Lower half of a tilting camera's housing, for a toy drone; 60,000 a year. Origin on the tilt axis, x to the left, y back, z up, in mm. The upper half meets it at z 0 and has 1.3 mm holes at (±5.1, 3.6).

The housing swings 90 degrees, from level to lens down, between cheeks 23 apart, with a wall 12.3 behind the axis. The cheeks are 1.3 thick and have 3.2 mm bores on the axis, with room to x ±13.5. They part on the axis: the camera is laid in from above, and the upper halves then close the bores. A gear sector 1.9 thick lies on the left at x 9.3 to 11.2. It has a 3.1 mm hole on the axis and a 2.5 mm one 5 behind it, and brings 0.018 N m.

Inside sits a sensor block 8.5 square, y -6.25 to -2.4, centred on the axis. A lens bezel enters the front at y -7.5 with a 12.9 mm spigot. A flat cable, narrower than its 12.5 wide end, leaves downward at y 6.6. The whole camera weighs under 7 g and sees knocks of 100 times gravity.

Both pivots belong on one half, so that the glued seam carries no bearing load. This half therefore has two full 3.0 mm trunnions, and the upper half only closes over them. It is black ABS, injection moulded with 1.2 mm walls and parted through the axis.

A 7 g camera at 100 times gravity puts 3.5 N on each trunnion. On the left, where the side is set back to x 9.3 for the sector, the lever to the cheek is about 3 mm. That gives 10 N mm on a 3 mm pin, or 4 MPa. The wall that holds the pin by its lower half is weaker: 3.5 N at 3.45 mm from its middle gives 12 N mm, and a strip 3 mm wide and 1.2 thick takes that at 17 MPa, under half of the 40 or so at which ABS yields. A 2.4 mm peg keys the sector and takes 0.018 / 0.005 = 3.6 N.

The back is round, 10.5 mm about the axis, so it clears the wall as it turns. Ribs hold the sensor block at its sides, below and behind with less than 0.1 mm of play. In front it would pass the 13 mm lens opening, and the bezel stops it by the shoulder of its lens. Two small pegs locate the upper half, and a 13 x 1.2 mm slot passes the cable's wide end. The cable runs to the slot between the crosses under the pegs, which stand 6.3 mm apart, so there it may be 6 mm wide at most.

Solid posts 3.9 mm thick under the pegs, and ribs of 1.4 mm, would leave sink marks outside a 1.2 mm wall. The ribs are therefore 0.8 mm thick at the root, two thirds of the wall, and each peg stands on a cross of two such ribs, 3.9 mm across. Draft thins these to 0.59 mm at the top. There a round peg of 1.24 mm would overhang the cross's inner corners by 0.2 mm and lock the part on the mould's core, so each peg is a cross too, 1.24 mm across, with arms about 0.5 mm thick.

The model, in build123d:

```python
"""Camera bottom."""

from functools import cache
from math import cos, radians, sin, tan
from build123d import *

SIDES = (1, -1)
RIB_DRAFT = 0.6
CASE_WALL = 1.2
CASE_RIB = 0.8  # at the root; thicker ribs would leave sink marks outside
BAY_X = 11.5
TRUNNION_D = 3
CAMERA_X, CAMERA_FRONT, CAMERA_TOP, CAMERA_R, CAMERA_CHAMFER = 11.2, -7.5, 11.5, 10.5, 3.4
FACE_R, FACE_FALL = 10.8, 25  # outside this circle the camera's front falls back, so that its edges are bowed
SPIGOT_D = 13
SENSOR_W = 8.5
SENSOR_Y = (-6.25, -2.4)
GEAR_X = 9.3
GEAR_W = 1.9


def post(d, z0, z1, draft=RIB_DRAFT):
    """A round post of diameter d at z0 that narrows toward z1."""
    with BuildPart() as part:
        with BuildSketch(Plane.XY.offset(z0)):
            Circle(d / 2)
        if draft:
            with BuildSketch(Plane.XY.offset(z1)):
                Circle(d / 2 - abs(z1 - z0) * tan(radians(draft)))
            loft(ruled=True)
        else:
            extrude(amount=z1 - z0)
    return part.part


def block(x0, x1, y0, y1, z0, z1, draft=0, r=0):
    """A block of that plan at z0 that narrows toward z1; r rounds its upright corners."""
    with BuildPart() as part:
        for z, less in ((z0, 0), (z1, abs(z1 - z0) * tan(radians(draft))))[: 2 if draft else 1]:
            with BuildSketch(Plane.XY.offset(z)):
                with Locations(((x0 + x1) / 2, (y0 + y1) / 2)):
                    w, h = abs(x1 - x0) - 2 * less, abs(y1 - y0) - 2 * less
                    RectangleRounded(w, h, r) if r else Rectangle(w, h)
        loft(ruled=True) if draft else extrude(amount=z1 - z0)
    return part.part


def turned(points):
    """An outline of (r, z) points, revolved about z."""
    with BuildPart() as part:
        with BuildSketch(Plane.XZ):
            Polygon(*points, align=None)
        revolve(axis=Axis.Z)
    return part.part


def polar(r, angle, about=(0, 0)):
    return about[0] + r * cos(radians(angle)), about[1] + r * sin(radians(angle))


def symmetric(half):
    """An outline from its right half, listed upward."""
    return [*half, *[(-x, y) for x, y in half[::-1]]]


def at(places, *shapes):
    return [Pos(*place) * shape for place in places for shape in shapes]


def both_sides(shape):
    return [shape, shape.mirror(Plane.YZ)]


def inset_outline(points, by):
    """The corners of an anticlockwise outline, moved inward."""
    out = []
    for a, b, c in zip(points[-1:] + points[:-1], points, points[1:] + points[:1]):
        m, n = (Vector(p[1] - q[1], q[0] - p[0]).normalized() for p, q in ((a, b), (b, c)))
        step = (m + n) * (by / (1 + m.dot(n)))
        out.append((b[0] + step.X, b[1] + step.Y))
    return out


CAMERA_PEGS = [(s * 5.1, 3.6) for s in SIDES]
FLEX_Y, FLEX_W = 6.6, 13  # the slot below and behind; it passes the flat cable's 12.5 wide end
SECTOR_PEG, SECTOR_PEG_D = (5, 0), 2.4
ALONG_X, FORWARD = Rot(0, 90, 0), Rot(90, 0, 0)


@cache
def camera_body(inset=0):
    """An octagon from the front; from the side flat on top and round behind, so that it can tilt. Its left is set back for the sector."""
    r, front, top, side = CAMERA_R - inset, CAMERA_FRONT + inset, CAMERA_TOP - inset, CAMERA_X - inset
    lean, knee, face = 0.15, CAMERA_X - CAMERA_CHAMFER, FACE_R - inset * tan(radians(FACE_FALL / 2))
    half = [(knee - 1, -CAMERA_R - 1), (CAMERA_X - lean, CAMERA_CHAMFER - CAMERA_R), (CAMERA_X, 0), (CAMERA_X - lean, CAMERA_TOP - CAMERA_CHAMFER), (knee - 1, CAMERA_TOP + 1)]
    with BuildPart() as part:
        with BuildSketch(Plane.YZ):
            with BuildLine():
                Polyline(polar(r, 15), (8.3 - 0.75 * inset, top), (front + lean, top), (front, 0), (front + lean, -r), (0, -r))
                ThreePointArc((0, -r), polar(r, -40), polar(r, 15))
            make_face()
        extrude(amount=side + 1, both=True)
        with BuildSketch(Plane.XZ):
            Polygon(*inset_outline(symmetric(half), inset), align=None)
        extrude(amount=15, both=True, mode=Mode.INTERSECT)
        add([block(GEAR_X - inset, 20, -4.2 - inset, 20, 0, z, -RIB_DRAFT) for z in (-13, 13)], mode=Mode.SUBTRACT)
        add(FORWARD * turned([polar(-1, -FACE_FALL, (face, -front)), polar(7, -FACE_FALL, (face, -front)), (face + 7, 1 - front)]), mode=Mode.SUBTRACT)
    return part.part


def camera_axles(grow=0):
    """Both trunnions and the peg that keys the sector."""
    end = BAY_X + 1.5
    return [ALONG_X * post(TRUNNION_D + grow, GEAR_X - CASE_WALL, end, 0), ALONG_X * post(TRUNNION_D + grow, CASE_WALL - CAMERA_X, -end, 0),
            Pos(0, *SECTOR_PEG) * ALONG_X * post(SECTOR_PEG_D + grow, GEAR_X - CASE_WALL, GEAR_X + GEAR_W - 0.2, 0)]


def lens_opening():
    return FORWARD * post(SPIGOT_D, -CAMERA_FRONT - CASE_WALL - 0.1, 1 - CAMERA_FRONT, 0)


def crossed(length, width, z0, z1):
    """Two ribs that cross on the origin and narrow toward z1."""
    return [block(-x / 2, x / 2, -y / 2, y / 2, z0, z1, RIB_DRAFT) for x, y in ((length, width), (width, length))]


def camera_half(way):
    """Upper (1) or lower (-1), with ribs that trap the camera module and crosses for the pegs."""
    floor, grip, back = way * ((CAMERA_TOP if way > 0 else CAMERA_R) - 0.5), SENSOR_W / 2 + 0.05, SENSOR_Y[1] + 0.05
    with BuildPart() as inside:
        add([*both_sides(block(1.8, 1.8 + CASE_RIB, CAMERA_FRONT, back + 0.5, floor, way * grip, RIB_DRAFT)),
             *both_sides(block(1.8, grip - 0.05 + CASE_RIB, back - 0.05, back - 0.05 + CASE_RIB, floor, way * 2.5, RIB_DRAFT)),
             *both_sides(block(grip - 0.05, grip - 0.05 + CASE_RIB, CAMERA_FRONT, back + 0.5, floor, way * 2.5, RIB_DRAFT)), *at(CAMERA_PEGS, *crossed(3.9, CASE_RIB, floor, 0))])
        add(camera_body(CASE_WALL / 2), mode=Mode.INTERSECT)
    with BuildPart() as half:
        add(camera_body())
        add([camera_body(CASE_WALL), block(-15, 15, -15, 15, 0, -15 * way)], mode=Mode.SUBTRACT)
        add(inside.part.solids())
        add(lens_opening(), mode=Mode.SUBTRACT)
    return half.part


def cross_peg():
    """It fits a round hole, but stays within the cross under it, so that the mould's core can draw."""
    with BuildPart() as peg:
        add(crossed(1.4, 0.55, -1, 3))
        add(turned([(0, -0.5), (0.62, -0.5), (0.62, 2.2), (0.45, 2.5), (0, 2.5)]), mode=Mode.INTERSECT)
    return peg.part


def flex_slot():
    return block(-FLEX_W / 2, FLEX_W / 2, FLEX_Y - 0.6, FLEX_Y + 0.6, -CAMERA_R, -5.5)


with BuildPart() as bottom:
    add(camera_half(-1))
    add([*camera_axles(), *at(CAMERA_PEGS, cross_peg())])
    add(flex_slot(), mode=Mode.SUBTRACT)

result = bottom.part
```
